Under the roof of a drone lies a plate that closes the battery bay and serves two satellite receivers as their electrical ground plane. Datum: middle of the hull, y rearward.

It rests on eight M3 threaded seats at (±28, -139.3), (±58, -70), (±58, 15) and (±58, 96), and takes two M3 screws of a wall below at (±44, -48). On top sit the receivers, 40 mm square, at y = -108 and 70, each with M2.5 screws at (-16, -16) and (16, 16) from its centre. Below hang a 30 mm fan at (0, -70), M2.5 at (-12, 12) and (12, -12) from its centre, and a camera, M2.5 at (±6, -135). Two M8 locking plungers stand at (±32, 130); each may take 50 N sideways from a battery, about 8 mm below the plate.

The roof's inside is 134.4 mm wide and runs from y = -153 to 151. Ahead of y = -82 its sides close in by 20 degrees each, and over the last 20 mm at the tail by 5 mm each. The receivers' cables pass down through 12 mm grommets near the front one and the fan. 500 a year.

A ground plane must be metal. Anodising, about 0.01 mm thick, would not disturb the antennas, but under the roof 5052-H32 needs none, so this is bare aluminium. The sheet bears the loads: 50 N from a plunger on an 8 mm thread in 1 mm sheet is about 6 MPa on the hole's edge. Acting 8 mm lower, it also bends the sheet with 400 N mm. Shared by the 13 mm before and behind the plunger's nut, that is 6 × 400 / (2 × 13 × 1²), about 90 MPa, or half the 190 MPa at which 5052-H32 yields. How far it tilts in so thin a plate is to be tested. I choose 1 mm for lightness.

The plate stays flat. Its outline follows the roof's inside with about 0.5 mm to spare at the sides and tail and 1.4 mm at the nose, so it reaches as far under the antennas as the hull allows.

Everything else is holes: 3.4 mm for the M3 screws, 2.9 mm for M2.5, 8.4 mm for the plungers and a 27 mm opening for the fan's air. The two cable holes are at (-34, -100) and (-28, -62), beside the front receiver and the fan. One laser program cuts it all, and a change of receiver costs only a new file.

The model, in CadQuery:

```python
"""Shelf."""

import math
import cadquery as cq

HALF_WIDTH, HALF_LENGTH = 69, 153
NOSE_HALF = 43
FACET_Y = -82
ROOF_WALL = 1.7
ROOF_SCREWS = [(sx * x, y) for sx in (-1, 1) for x, y in ((28, -139.3), (58, -70), (58, 15), (58, 96))]
PACK_X = 32
BULKHEAD_Y = -36
BULKHEAD_FLANGE = 17
BULKHEAD_SCREW_X = 44
SHELF_T = 1
PLUNGER_Y = 130
GNSS_Y, GNSS_SCREWS = (-108, 70), [(-16, -16), (16, 16)]
FAN_Y, FAN_SCREWS, CAMERA_SCREWS = -70, [(-12, 12), (12, -12)], [(-6, -135), (6, -135)]
GNSS_LEADS = [(-34, -100), (-28, -62)]
GNSS_LEAD_D = 12
CLEARANCE = {2: 2.4, 2.5: 2.9, 3: 3.4, 4: 4.5}


BULKHEAD_SCREWS = [(sx * BULKHEAD_SCREW_X, BULKHEAD_Y - BULKHEAD_FLANGE + 5) for sx in (-1, 1)]


def body(inset, nose_y, tail_y, tail_cut, height):
    """The body seen from above: straight sides, two facets and the nose."""
    slant = math.atan2(HALF_WIDTH - NOSE_HALF, HALF_LENGTH + FACET_Y)
    side = HALF_WIDTH - inset
    facet_y = FACET_Y + inset * math.tan(slant / 2)
    half = [(side - (facet_y - nose_y) * math.tan(slant), nose_y), (side, facet_y)]
    half += [(side, tail_y - 4 * tail_cut), (side - tail_cut, tail_y)]
    radii = [max(9 - inset, 3), 20, 10, 4]
    solid = cq.Workplane("XY").polyline(half + [(-x, y) for x, y in half[::-1]]).close().extrude(height)
    for (_, y), radius in zip(half, radii):
        solid = solid.edges("|Z").filter(lambda e: abs(e.Center().y - y) < 0.01).fillet(radius)
    return solid


GNSS_HOLES = [(x, centre + y) for centre in GNSS_Y for x, y in GNSS_SCREWS]
FAN_HOLES = [(x, FAN_Y + y) for x, y in FAN_SCREWS]


def shelf():
    """Ground plane of the satellite antennas, and ceiling of the pack bay."""
    inset = ROOF_WALL + 0.5
    plate = body(inset, inset - HALF_LENGTH - 1, HALF_LENGTH - inset, 5, SHELF_T)
    for points, diameter in (
        (ROOF_SCREWS + BULKHEAD_SCREWS, CLEARANCE[3]),
        (GNSS_HOLES + FAN_HOLES + CAMERA_SCREWS, CLEARANCE[2.5]),
        ([(0, FAN_Y)], 27),
        (GNSS_LEADS, GNSS_LEAD_D),
        ([(sx * PACK_X, PLUNGER_Y) for sx in (-1, 1)], 8.4),
    ):
        plate = plate.cut(cq.Workplane("XY").pushPoints(points).circle(diameter / 2).extrude(SHELF_T))
    return plate


result = shelf()
```
